- One of a pair of contact springs on a plug-in stab. The pair grips a busbar when a 30 A switch unit is pushed onto overhead busway.
- Stab: a flat copper tongue, 24 mm wide and 2.5 thick, with a finger on each face. Two 3.1 mm holes, 12 apart, cross it 7 mm from its end. Their line is the datum.
- Bar: 6.35 mm thick, in line with the stab. Its edge lies 16.5 mm beyond the datum when the unit is seated, and must not rub on the springs.
- Room: a moulded hollow, 23 mm across the pair and 44 wide, closed 53.5 mm beyond the datum.
- Each finger carries 15 A. Other parts carry the unit's weight.
- The fitter pushes the unit on without seeing the bars, so the pair must find them.
- Indoors, dry, up to 40 °C.
- 8,000 a year.

The finger must press on the bar by its own spring and carry 15 A, so it is 0.8 mm phosphor bronze, silvered. At 8,000 a year it is blanked from strip and formed in a multi-slide.

- **Grip:** the free pair stands 1.8 mm apart at the contact line, 41 mm from the rivets, so the bar spreads each finger by 2.3 mm. As a cantilever from the rivets it presses with 3 x 110,000 x 1.02 x 2.3 / 41³ = 11 N. The stress across the rivet holes is about 245 MPa, which hard bronze stands.
- **Belly:** past the stab the leaf first bows outward by 3.1 mm. A straight leaf would lie against the bar's edge.
- **Mouth:** the tips flare to 9.8 mm apart, which leaves 1.7 mm a side for finding the bar.
- **Width:** 24 mm, as the stab. Across the holes 14 mm² remains, or 15 / 14 = 1.1 A/mm².
- **Bends:** 1.6 mm inside radius, two thicknesses, against cracking.

The part in CadQuery (millimetres):

```python
"""Finger."""

import cadquery as cq

LEAF = 0.8
STAB_W = 24
STAB_HOLES = (6, -10)
FINGER_PATH = [(0.4, -7), (0.4, 8), (3.6, 13), (0, 41), (4, 49)]


def bent(path, t, width, radii=None):
    """A strip along its middle line, centred on the YZ plane. The inside radius is one thickness unless given."""
    radii = radii or [t] * (len(path) - 2)
    points = [cq.Vector(u, v) for u, v in path]
    runs = [(b - a).normalized() for a, b in zip(points, points[1:])]
    normals = [cq.Vector(-d.y, d.x) for d in runs]

    # mitred offsets of the middle line, half a thickness to each side
    steps = [normals[0]]
    steps += [(m + n) * (1 / (1 + m.dot(n))) for m, n in zip(normals, normals[1:])]
    steps += [normals[-1]]
    left = [p + s * (t / 2) for p, s in zip(points, steps)]
    right = [p - s * (t / 2) for p, s in zip(points, steps)]

    strip = (
        cq.Workplane("YZ")
        .polyline([(p.x, p.y) for p in left + right[::-1]])
        .close()
        .extrude(width / 2, both=True)
    )
    for i, r in enumerate(radii, start=1):
        turns_left = runs[i - 1].cross(runs[i]).z > 0
        inside, outside = (left[i], right[i]) if turns_left else (right[i], left[i])
        for p, radius in ((inside, r), (outside, r + t)):
            corner = cq.selectors.NearestToPointSelector((0, p.x, p.y))
            strip = strip.edges("|X").edges(corner).fillet(radius)
    return strip


def both_sides(path):
    return [(-u, v) for u, v in reversed(path)] + path


def holes(plane, d, points, reach=4):
    """Pins to cut away, within reach of the plane."""
    return cq.Workplane(plane).pushPoints(points).circle(d / 2).extrude(reach, both=True)


result = bent(FINGER_PATH, LEAF, STAB_W, [2 * LEAF] * 3).cut(
    holes("XZ", 3.1, both_sides([(STAB_HOLES[0], 0)]))
)
```
